- The crossbar of a magnetic stirrer's rotor: it carries two magnets on a hub. Datum: the rotor's axis at the hub's shoulder.
- Hub: shoulder 12 mm across, with a knurled 8 mm brass spigot standing up from it.
- Magnets: 20 mm across, 6 mm thick, 13.6 g each, centred 15 mm to either side, opposite poles up, each countersunk for M3 from above.
- Surroundings: a round throat of 27 mm radius; keep 2 mm clear.
- Up to 1,500 rpm and 33 N mm, in warm air under a heater.
- 20,000 a year.

With opposite poles up, the lower faces of the magnets are opposite too. A steel bar under them links those poles and helps the field on the upper side, so the yoke is mild steel DC01 and not aluminium or plastic.

It is a slot shape, 50 × 20 mm. Its round ends match the magnets and reach 25 mm radius, which leaves 2 mm to the throat.

The thickness is 2 mm. An M3 × 8 screw through a 6 mm magnet then ends flush, with four turns of thread in the steel. At 1,500 rpm a magnet pulls outward with 0.0136 × 0.015 × 157² = 5 N, little for that joint.

The centre hole is 7.95 mm, 0.05 mm under the spigot, so the knurl bites before the spigot's end is staked over the yoke. The yoke is blanked in a compound die, tapped, tumbled and zinc plated.

The model, in OpenSCAD:

```openscad
// Yoke.

$fn = 96;

HUB_SPIGOT = 8;
MAGNET_D = 20;
MAGNET_X = 15;
YOKE_T = 2;
YOKE_GRIP = 0.05;
MAGNET_SCREW = 3;

module both_sides(x) {
    for (side = [-1, 1])
        translate([side * x, 0])
            children();
}

module face() {
    hull()
        both_sides(MAGNET_X)
            circle(d = MAGNET_D);
}

module holes() {
    circle(d = HUB_SPIGOT - YOKE_GRIP);
    both_sides(MAGNET_X)
        circle(d = MAGNET_SCREW);
}

linear_extrude(height = YOKE_T)
    difference() {
        face();
        holes();
    }
```
